Two quarter-turn locks hold a cabinet door. This part carries the turning insert in the door and limits its turn. Datum: the lock's axis at the door's outer face, seen from the front.
- Door: 1.2 sheet, with a standard hole of 22.5 and two upright flats, left and right, 20.2 apart.
- Insert: head 15.6 across down to 2.95 behind the face, then a 14 journal. An O-ring of 1.5 section sits on an 11.7 seat, 5 behind the face.
- A steel tongue on the insert, 15 wide and 3 thick, has its front 21.2 behind the face. It must stop pointing left and pointing down, 90° apart.
- The key may press it against either stop with 1 N m.
- Indoor use; no sharp edges outside.
- 6,000 a year.

Thread, bearing and stops in one piece suggest a casting, and 6,000 a year carries a tool with two side jaws. PA6-GF30 would be stiff enough for the thread, but too weak for the stops, so the housing is a zinc die casting, in alloy ZP5. It weighs about 38 g. It is tumbled, then plated with copper and nickel, some 0.02 thick in all, which leaves the bore its play. On the thread's flanks it adds four times as much, 0.08, to the pitch diameter, where 6g leaves only 0.03 free, so the tool's thread is cut 0.08 smaller. The insert turns in grease.

- **In the door:** a domed flange, 29 across and 6 high, covers the hole. Behind it an M22 x 1.5 thread, ending 10 behind the face, takes a panel nut. Flats 20.0 apart keep the housing from turning.
- **Bore:** about 14.2 across at the O-ring, which is squeezed by some 17%. It widens slightly towards the rear, and the head's bore towards the front, so that the cores draw. The ring, 14.7 across on its seat, enters from the front, where a sharp edge could nick it. A lead-in 0.4 wide and 0.7 deep therefore opens the bore to almost 15.0. The cores meet at its foot, and their flash is trimmed off there before the ring goes in.
- **Stops:** a curved lug behind the barrel has two faces at right angles, 7.55 from the axis. The tongue's flank, at 7.5, lands on one at each end of its turn. At a mean lever of 3.2, 1 N m gives 310 N on about 7 mm², or 45 MPa. That is only the pressure on the face. The force acts 1.6 behind the lug's root, and its 500 N mm bend a stretch about 4.1 long. With the lug's outside 9.5 from the axis, that stretch would be 1.5 thick and see some 320 MPa, too much even for ZP5. The outside therefore lies flush with the barrel, about 9.85 from the axis. The stretch is then about 1.87 thick and sees 500 / (4.1 x 1.87² / 6), or some 210 MPa. Moist PA6-GF30 breaks at about 110; ZP5 begins to yield at 230 or so, which leaves about a tenth to spare.

The model, in FreeCAD:

```python
"""Lock housing, a zinc die casting."""

import math

import FreeCAD as App
import Part
from FreeCAD import Vector

BOTH = (1, -1)
SHEET = 1.2
BODY_FRONT = 20  # behind the door's face
LOCK_D, LOCK_PROUD, INSERT_D = 29, 6, 15.6
LOCK_FLATS = 20.2
LOCK_CROWN_D, LOCK_RIM_H = 19.6, 1.5
LOCK_THREAD, LOCK_THREAD_L, LOCK_BARREL_D, LOCK_STEP = 22, 10, 19.7, -3
LOCK_JOURNAL = 14
LEAD_IN = 0.4, 0.7  # for the O-ring: wide and deep
TONGUE_W = 15
TONGUE_T = 3
TONGUE_FRONT = BODY_FRONT + SHEET
ROOT_R = 0.5
SEAT_R = 0.25


def outline(corners):
    """A polygon in the XZ plane; a corner (x, z, r) is rounded."""
    points = [Vector(c[0], 0, c[1]) for c in corners]
    arcs, ends = [], []
    for i, corner in enumerate(corners):
        p = points[i]
        if len(corner) == 2:
            arcs.append(None)
            ends.append((p, p))
            continue
        r = corner[2]
        a = (points[i - 1] - p).normalize()
        b = (points[(i + 1) % len(points)] - p).normalize()
        half = a.getAngle(b) / 2
        start = p + a * (r / math.tan(half))
        end = p + b * (r / math.tan(half))
        middle = p + (a + b).normalize() * (r / math.sin(half) - r)
        arcs.append(Part.Arc(start, middle, end).toShape())
        ends.append((start, end))
    edges = []
    for i, arc in enumerate(arcs):
        if arc:
            edges.append(arc)
        edges.append(Part.LineSegment(ends[i][1], ends[(i + 1) % len(ends)][0]).toShape())
    return Part.Face(Part.Wire(edges))


def inside_corners(part, level, r_min, r_max):
    """The edges at one level whose ends lie between two radii: the roots of walls and bosses."""
    return [
        e for e in part.Edges
        if e.Vertexes and all(
            abs(v.Z - level) < 0.001 and r_min < math.hypot(v.X, v.Y) < r_max
            for v in e.Vertexes
        )
    ]


def turned(profile):
    """Revolves corners (radius, z) about Z."""
    return outline(profile).revolve(Vector(0, 0, 0), Vector(0, 0, 1), 360)


rear, stop, barrel, screw = 0.2 - TONGUE_FRONT, TONGUE_W / 2 + 0.05, LOCK_BARREL_D / 2, LOCK_THREAD / 2
end = rear - TONGUE_T  # of the lug, which is cut from the barrel
head, journal = INSERT_D / 2, LOCK_JOURNAL / 2
dome = [(LOCK_CROWN_D / 2, LOCK_PROUD, 1), (LOCK_D / 2 - 0.1, LOCK_RIM_H, 1), (LOCK_D / 2, 0)]
shank = [(screw, 0), (screw, -LOCK_THREAD_L), (barrel + 0.1, -LOCK_THREAD_L - 1, ROOT_R), (barrel, end)]
lead_in = [(journal + 0.08, LOCK_STEP - LEAD_IN[1]), (journal + 0.08 + LEAD_IN[0], LOCK_STEP)]
bore = [(journal + 0.25, end), *lead_in, (head + 0.15, LOCK_STEP), (head + 0.25, LOCK_PROUD)]

# ends the quarter turn both ways
outer, inner, side = screw + 1, stop + 0.25, -4.5  # the barrel's own surface bounds it outside
outer_end = math.sqrt(outer**2 - side**2)
inner_end = -math.sqrt(inner**2 - stop**2)
diagonal = math.sqrt(0.5)
a = Vector(stop, inner_end, rear)
b = Vector(inner_end, stop, rear)
c = Vector(side, stop, rear)
d = Vector(side, outer_end, rear)
e = Vector(outer_end, side, rear)
f = Vector(stop, side, rear)
lug = Part.Face(Part.Wire([
    Part.Arc(a, Vector(inner * diagonal, inner * diagonal, rear), b).toShape(),
    Part.LineSegment(b, c).toShape(),
    Part.LineSegment(c, d).toShape(),
    Part.Arc(d, Vector(outer * diagonal, outer * diagonal, rear), e).toShape(),
    Part.LineSegment(e, f).toShape(),
    Part.LineSegment(f, a).toShape(),
]))

housing = turned(dome + shank + bore)
flat = LOCK_FLATS / 2 - 0.1
for s in BOTH:
    x = flat if s > 0 else -flat - LOCK_D / 2
    housing = housing.cut(Part.makeBox(LOCK_D / 2, LOCK_D, -rear, Vector(x, -LOCK_D / 2, rear)))
housing = housing.removeSplitter()
around = Part.makeCylinder(screw, TONGUE_T, Vector(0, 0, end)).cut(lug.extrude(Vector(0, 0, -TONGUE_T)))
housing = housing.cut(around).removeSplitter()  # leaves the lug, flush with the barrel

roots = inside_corners(housing, 0, stop, screw + 0.1)
roots += inside_corners(housing, LOCK_STEP, stop, screw)
roots += [  # all round the lug, but not the barrel's own rim
    edge for edge in inside_corners(housing, rear, stop, screw)
    if min(math.hypot(v.X, v.Y) for v in edge.Vertexes) < barrel - 0.1
]
housing = housing.makeFillet(SEAT_R, roots)

result = housing
Part.show(result)
```
